This is the bodywork on the right flank of a four-legged robot; it covers circuit boards and carries the emergency stop. Sizes are from the robot's centre (x right, y along) and the floor (z).

- Deck: edge at x 100, top at z 357, from y -148 to 148.
- End covers: beyond both ends of the deck, sides at x 99; each carries a panel that slopes down outward from z 340 to 326.
- Upper fixing: M4 threads at x 109, y ±95, in bars whose tops are at z 340.
- Lower fixing: M4 screws come up through the chassis plate, top at z 207, at x 191, y ±55.
- Steering caps at x 197, y ±197: radius 45 mm, running 91 mm inward at 45 degrees, up to z 279.
- The legs, set straight ahead, begin at x 250.
- Stop button: 22 mm neck, 40 mm mushroom, 5 mm stroke, reached from above; its contacts, 30 mm across under the floor, go on from below.
- Antenna: 6 mm threaded neck, upright.
- Two a year; no moulds.

The shape is a free dome with openings, pockets and lugs, wanted twice a year. Sintering PA12 gives all of that in one piece without a mould; it is then filled and painted. The piece is laid out turned by 39 degrees, because it is long and lies aslant in the printer's chamber.

The wall is 3 mm. The dome reaches x 232, short of the legs, and slopes down to a rim beside the deck. Openings pass the two steering caps with 1 mm to spare.

Upper screws sit in notches open toward the deck, so a key reaches them from above. Below, two lugs take melted-in M4 inserts, and no screw shows on the flank.

The stop button stands in a 44 mm recess, 2 mm clear of the mushroom all round, on a floor 5 mm thick that takes the blow of a hand. Under that floor lies a 36 mm hollow for the contacts. With the button at x 128 it would break through the slope beside the deck, and a slit 13.5 mm long and 2.5 mm wide would let water and grit in to them. So the button stands at x 133, which leaves 3 mm of wall.

The antenna has its own small pocket at the other end. At x 108 the hollow for its nut would leave only 0.5 mm of the rim beside the deck, too thin to sinter soundly. So the antenna stands at x 111, which leaves 3.5 mm. Its pocket is open toward the deck like the screws' notches; closed, it would end there in a knife edge and hold nearly 4 mm of water round the neck.

CAD program (build123d, mm):

```python
"""Right shell."""

import math
from build123d import *

PIVOT = 197                 # steering axes, in x and in y
CLEARANCE = {3: 3.4, 4: 4.5, 5: 5.5, 6: 6.6, 8: 9.0}
UP = (0, 0, 1)


def level(points, z):
    return [(x, y, z) for x, y in points]


def polar(r, angle):
    return r * math.cos(math.radians(angle)), r * math.sin(math.radians(angle))


PLATE_Z, PLATE_T = 199, 8
PLATE_TOP = PLATE_Z + PLATE_T
CAP_R = 45
CAP_TOP = 279
CAP_TAIL = 91
CROSS_Y = 95
DECK_HALF = (100, 148)
DECK_Z = 340
SHELL_IN, SHELL_LIP, SHELL_CREST, SHELL_WAIST, SHELL_HEM, SHELL_WALL = 101, 354, (118, 382), 275, (200, 222), 3
SHELL_ROWS = [(0, 232, 384), (60, 231, 383), (120, 224, 380), (183, 206, 369), (228, 182, 354)]     # y, widest x, crown z
SHELL_FULL, SHELL_TUCK = 2.6, 22
SHELL_END = [(198, 185), (208, 222), (216, 265), (217, 305), (204, 340), (184, 366), (158, 392)]    # y, z of the end facet beside the deck
SHELL_SWEEP = [(85, -1), (125, 2), (165, 12), (205, 34), (245, 68)]                                 # x, and how far the facet has fallen back
SHELL_BOLT_X, SHELL_POCKET_D, SHELL_POCKET_Z, SHELL_LUGS = 109, 14, 358, [(191, -55), (191, 55)]
SHELL_NOTCH, SHELL_CHEEK_Z = 18, 308
SHELL_RIM_Z = 347                                                           # beside the deck the slope ends in a rim of full wall
SHELL_NEST = Rot(0, 0, 39)
STOP_AT, STOP_SEAT, ANTENNA_AT = (133, -123), 376, (111, 134)               # so far out that the hollows under them leave the wall beside the deck whole
STOP_RECESS = 44
BASE = (Align.CENTER, Align.CENTER, Align.MIN)


def rod(d, z0, z1, points=((0, 0),), mode=Mode.ADD):
    with Locations(*level(points, z0)):
        Cylinder(d / 2, z1 - z0, align=BASE, mode=mode)


def bore(d, z0, z1, points=((0, 0),)):
    rod(d, z0, z1, points, Mode.SUBTRACT)


def block(x0, x1, y0, y1, z0, z1, mode=Mode.ADD):
    with Locations((x0, y0, z0)):
        Box(x1 - x0, y1 - y0, z1 - z0, align=Align.MIN, mode=mode)


def fair(points):
    """A spline with the same knots in every section of a loft."""
    return Edge.make_spline([Vector(p) for p in points], parameters=list(range(len(points))))


def shell_section(y, widest, crown, wall):
    """A full dome from the crest down to the waist, tucked in below it."""
    wide, high = widest - wall - SHELL_CREST[0], crown - wall - SHELL_WAIST
    dome = [(SHELL_CREST[0] + wide * s ** (2 / SHELL_FULL), SHELL_WAIST + high * c ** (2 / SHELL_FULL)) for c, s in (polar(1, a) for a in (8, 22, 38, 54, 69, 82))]
    skirt = [(widest - wall - SHELL_TUCK * f * f, SHELL_WAIST - f * (SHELL_WAIST - SHELL_HEM[0])) for f in (0, 0.35, 0.75, 1.15)]
    with BuildSketch(Plane.XZ.offset(-y)) as sketch:
        with BuildLine():
            add(fair([(90, crown - wall), (SHELL_CREST[0] - 4, crown - wall), *dome, *skirt]))
            Polyline(skirt[-1], (90, skirt[-1][1]), (90, crown - wall))
        make_face()
    return sketch.sketch


def facet_section(x, back):
    side = [(y - back, z) for y, z in SHELL_END]
    with BuildSketch(Plane.YZ.offset(x)) as sketch:
        with BuildLine():
            for way in (1, -1):
                add(fair([(way * y, z) for y, z in side]))
            for y, z in (side[0], side[-1]):
                Line((-y, z), (y, z))
        make_face()
    return sketch.sketch


def shell_body(wall):
    """The side shell's outer form, or with a wall the room inside it."""
    rows = [(-y, *rest) for y, *rest in SHELL_ROWS[:0:-1]] + SHELL_ROWS
    rise = Vector(SHELL_CREST) - Vector(SHELL_IN, SHELL_LIP)
    lip = Vector(SHELL_IN, SHELL_LIP) + Vector(rise.Y, -rise.X).normalized() * wall
    with BuildPart() as part:
        loft([shell_section(*row, wall) for row in rows])
        loft([facet_section(x, back + 1.15 * wall) for x, back in SHELL_SWEEP], mode=Mode.INTERSECT)
        with BuildSketch(Plane.XZ):                                 # the slope down to the deck
            Polygon(lip - rise, lip + rise * 2, (60, 420), (60, 326), align=None)
        extrude(amount=250, both=True, mode=Mode.SUBTRACT)
    return part.part


def stadium(r, tail, z):
    """Round about a steering axis and straight inward from it."""
    with BuildSketch(Plane.XY.offset(z)) as sketch:
        Circle(r)
        Rectangle(tail, 2 * r, align=(Align.MAX, Align.CENTER))
    return sketch.sketch


def side_shell(fittings):
    pockets = [(SHELL_BOLT_X, y) for y in (-CROSS_Y, CROSS_Y)]
    with BuildPart() as room:
        add(shell_body(SHELL_WALL))
        bore(SHELL_NOTCH + 2 * SHELL_WALL, DECK_Z, 400, pockets)
        for y0, y1 in ((-250, -DECK_HALF[1]), (DECK_HALF[1], 250)):     # a cheek comes down beside each panel
            block(60, SHELL_IN + SHELL_WALL, y0, y1, SHELL_CHEEK_Z, 400, Mode.SUBTRACT)
        block(60, SHELL_IN + SHELL_WALL, -DECK_HALF[1], DECK_HALF[1], SHELL_RIM_Z, 400, Mode.SUBTRACT)
        for x, y in SHELL_LUGS:
            block(x - 7, 240, y - 7, y + 7, PLATE_TOP, PLATE_TOP + 12, Mode.SUBTRACT)
        if fittings:
            bore(STOP_RECESS + 2 * SHELL_WALL, STOP_SEAT - 14, 400, [STOP_AT])
            bore(SHELL_POCKET_D + 6, SHELL_POCKET_Z - 8, 400, [ANTENNA_AT])
    with BuildPart() as part:
        add(shell_body(0))
        add(room.part, mode=Mode.SUBTRACT)
        block(60, SHELL_IN, -250, 250, 150, 420, Mode.SUBTRACT)
        with BuildSketch(Plane.YZ):                                 # the hem rises toward both ends
            hem = [(250, 150), (250, SHELL_HEM[1]), (175, SHELL_HEM[1]), (130, SHELL_HEM[0])]
            Polygon(*hem, *[(-y, z) for y, z in hem[::-1]], align=None)
        extrude(amount=250, mode=Mode.SUBTRACT)
        for side in (1, -1):                                        # the corner caps come through
            opening = Location((PIVOT, side * PIVOT, 0), (0, 0, side * 45)) * stadium(CAP_R + 1, CAP_TAIL + 1, 190)
            extrude(opening, amount=CAP_TOP + 1 - 190, dir=UP, mode=Mode.SUBTRACT)
        bore(SHELL_NOTCH, SHELL_POCKET_Z, 400, pockets)             # screw notches, open toward the deck
        for x, y in pockets:
            block(60, x, y - SHELL_NOTCH / 2, y + SHELL_NOTCH / 2, SHELL_POCKET_Z, 400, Mode.SUBTRACT)
        bore(CLEARANCE[4], DECK_Z, SHELL_POCKET_Z, pockets)
        bore(5, PLATE_TOP, PLATE_TOP + 9, SHELL_LUGS)
        if fittings:
            bore(STOP_RECESS, STOP_SEAT, 400, [STOP_AT])            # the mushroom has its whole stroke free
            bore(36, STOP_SEAT - 25, STOP_SEAT - 5, [STOP_AT])
            bore(13, SHELL_POCKET_Z - 16, SHELL_POCKET_Z - 6, [ANTENNA_AT])
            bore(22.5, STOP_SEAT - 6, STOP_SEAT, [STOP_AT])
            bore(SHELL_POCKET_D, SHELL_POCKET_Z - 3, 400, [ANTENNA_AT])
            x, y = ANTENNA_AT                                       # its pocket drains toward the deck
            block(60, x, y - SHELL_POCKET_D / 2, y + SHELL_POCKET_D / 2, SHELL_POCKET_Z - 3, 400, Mode.SUBTRACT)
            bore(6.5, SHELL_POCKET_Z - 7, SHELL_POCKET_Z, [ANTENNA_AT])
    return part.part


piece = side_shell(True)
turn = SHELL_NEST

with BuildPart() as part:
    with Locations(turn):
        add(piece)

result = part.part
```
